- Joins a drone's leg to the runner it lands on.
- Datum: the point where the two axes cross at right angles.
- Runner: a 12 mm carbon tube that passes straight through.
- Leg: a 16 mm carbon tube with a 1 mm wall, whose end stands 9.5 mm from the datum. A 3.1 mm hole crosses it 29.5 mm from the datum, parallel to the runner.
- The leg leans 14° from upright, sideways to the runner. The ground is 23 mm below the datum.
- Load: 97 N upward in a hard landing, which is 94 N along the leg and 23 N across it. It acts 240 mm along the runner, so it also bends the joint with up to 23 N·m.
- Wet grass, grit and sun.
- 240 a year.

Two crossing sockets blended by ribs are awkward to machine, and 240 a year is few for a mould. PA12 printed from powder gives the shape directly.

The leg stands on about 3.4 mm of nylon over the runner's bore. Its end has 47 mm² of wall, so 94 N presses at only 2 MPa. The sleeve is 21 mm across and grips 28.5 mm of leg. A 3.2 mm cross hole takes a bolt, with flat seats 19.8 mm apart for head and nut.

The runner's sleeve is 46 mm long, to spread the load along the thin tube and give glue area. It swells from 15 mm at the ends to 19 mm under the leg, and still clears the ground by 13.5 mm. Both bores have 0.2 mm of play. An 8 mm thick gusset, 35 mm wide at the leg's end, takes the bending: 23,000 / (8 × 35² / 6) = 14 MPa. It runs out 20.3 mm from the datum, and above that the sleeve bends alone. The leg bears on the sleeve's mouth, 17.7 mm higher, with 23,000 / 28.5 = 807 N. That makes 14,300 N·mm on a section modulus of 587 mm³, or 24 MPa, half the 48 MPa at which printed PA12 breaks.

CAD program (OpenSCAD, mm):

```openscad
// Skid tee. The origin is where the two axes cross; x runs along the runner and z up the leaning leg.

$fn = 96;
eps = 0.01;

PLATE_T = 2;
HUB_Z = 432;
BALL_D = 46;
SKID_D = 12;
LEG_D = 16;
LEG_L = 405;
SPLAY = 14;
LEG_SPAN = (HUB_Z - PLATE_T - BALL_D / 2) / cos(SPLAY);  // along the leg, from the skid's axis to the hub
LEG_SEAT = 5;
LEG_BOLT_END = 20;
SLEEVE_D = 21;
SLEEVE_FLATS = 19.8;
LEG_FOOT = LEG_SPAN - LEG_SEAT - LEG_L;
TEE_L = 46;
TEE_D = [15, 19];  // at the ends, in the middle
TEE_H = 38;
TEE_GUSSET = [19, 24, 8];  // reach, rise, thickness
CHAMFER = 0.6;

// barrel around the runner, its side one shallow arc
module barrel() {
    bulge = (TEE_D[1] - TEE_D[0]) / 2;
    arc_r = (pow(TEE_L / 2, 2) + pow(bulge, 2)) / (2 * bulge);
    steps = 48;
    rotate([0, 90, 0])
        rotate_extrude()
            polygon(concat(
                [[0, -TEE_L / 2]],
                [for (i = [0:steps])
                    let (x = TEE_L * (i / steps - 0.5))
                    [sqrt(arc_r * arc_r - x * x) - arc_r + TEE_D[1] / 2, x]],
                [[0, TEE_L / 2]]
            ));
}

// sleeve around the leg, on a cone that grows out of the barrel
module sleeve() {
    rotate_extrude()
        polygon([
            [0, 0],
            [TEE_D[0] / 2, 0],
            [SLEEVE_D / 2, LEG_FOOT],
            [SLEEVE_D / 2, TEE_H - CHAMFER],
            [SLEEVE_D / 2 - CHAMFER, TEE_H],
            [0, TEE_H]
        ]);
}

module gusset() {
    reach = TEE_GUSSET[0];
    rise = TEE_GUSSET[1];
    thick = TEE_GUSSET[2];
    rotate([90, 0, 0])
        linear_extrude(thick, center = true)
            polygon([
                [reach, 0],
                [reach, TEE_D[0] / 2],
                [LEG_D / 2, rise],
                [-LEG_D / 2, rise],
                [-reach, TEE_D[0] / 2],
                [-reach, 0]
            ]);
}

module leg_bore() {
    r = LEG_D / 2 + 0.1;
    translate([0, 0, LEG_FOOT])
        cylinder(r = r, h = TEE_H);
    translate([0, 0, TEE_H - CHAMFER])
        cylinder(r1 = r, r2 = r + CHAMFER + eps, h = CHAMFER + eps);
}

module leg_bolt() {
    translate([0, 0, LEG_FOOT + LEG_BOLT_END])
        rotate([0, 90, 0]) {
            cylinder(d = 3.2, h = SLEEVE_D + 2, center = true);
            // seats for the bolt's head and nut
            for (side = [-1, 1])
                translate([0, 0, side * (SLEEVE_FLATS / 2 + 1)])
                    cylinder(r = 4, h = 2, center = true);
        }
}

module skid_tee() {
    difference() {
        union() {
            barrel();
            sleeve();
            gusset();
        }
        leg_bore();
        rotate([0, 90, 0])
            cylinder(r = SKID_D / 2 + 0.1, h = TEE_L + 2, center = true);
        leg_bolt();
    }
}

skid_tee();
```
